A short link in a robot's suspension has two 6 mm plates, 42.4 mm apart inside, and at each end this pin joins them to a 36 mm wide lug between them. The lug swings up to 12° each way on two flanged bronze bushes of 16 mm bore and 12 mm length, while the plates have 16 mm holes; the joint carries up to 2,200 N across the pin, in dust, and must not work loose or wear the plates. With two in each robot, 6,000 are needed a year.

All movement should happen in the bronze, so the pin must not turn in the plates. Its first 5 mm under the head are 16.03 mm across and press into one plate. The rest is 15.97 mm, which slides through the bushes and the far plate.

Each bush carries 1,100 N on 16 x 12 mm, or 5.7 MPa. The bushes' middles lie 9.2 mm inside those of the plates, so the pin bends with 10 N m, or 25 MPa. Wear counts for more than strength, hence 42CrMo4.

It is turned from bar and parted off. A 20 mm head, 4 mm thick, stops it on one side. On the other a standard circlip sits in a 1.1 mm groove, 54.7 mm from the head; the plates measure 54.4 mm outside, so the link is not pinched. A chamfer at the tip leads it in.

CAD program (CadQuery, mm):

```python
"""Link pin."""

import cadquery as cq

SLIP = 0.03
PIVOT_D = 16
LINK_T = 6
LINK_EYE = 18
BUSH_FLANGE = 3
BUSH_PLAY = 0.2
BUSH_GAP = BUSH_FLANGE + BUSH_PLAY
LINK_IN = LINK_EYE + BUSH_GAP
LINK_GRIP = 2 * (LINK_IN + LINK_T) + 0.3


def turned(profile):
    """A body of revolution about Z from its (radius, z) corners."""
    return cq.Workplane("XZ").polyline(profile).close().revolve(360, (0, 0), (0, 1))


def pin_profile(grip):
    """The seat under the head is pressed in, so that the pin turns in its bushes only."""
    radius, seat = (PIVOT_D - SLIP) / 2, (PIVOT_D + 0.03) / 2  # r6
    return [(0, 4), (9.5, 4), (10, 3.5), (10, 0), (seat, 0), (seat, 1 - LINK_T), (radius, -LINK_T), (radius, -grip - 2.4), (radius - 0.8, -grip - 3.2),
            (0, -grip - 3.2)]


grip = LINK_GRIP

pin = turned(pin_profile(grip))
pin = pin.cut(turned([(7.6, -grip), (9, -grip), (9, -grip - 1.1), (7.6, -grip - 1.1)]))  # DIN 471 groove

result = pin
```
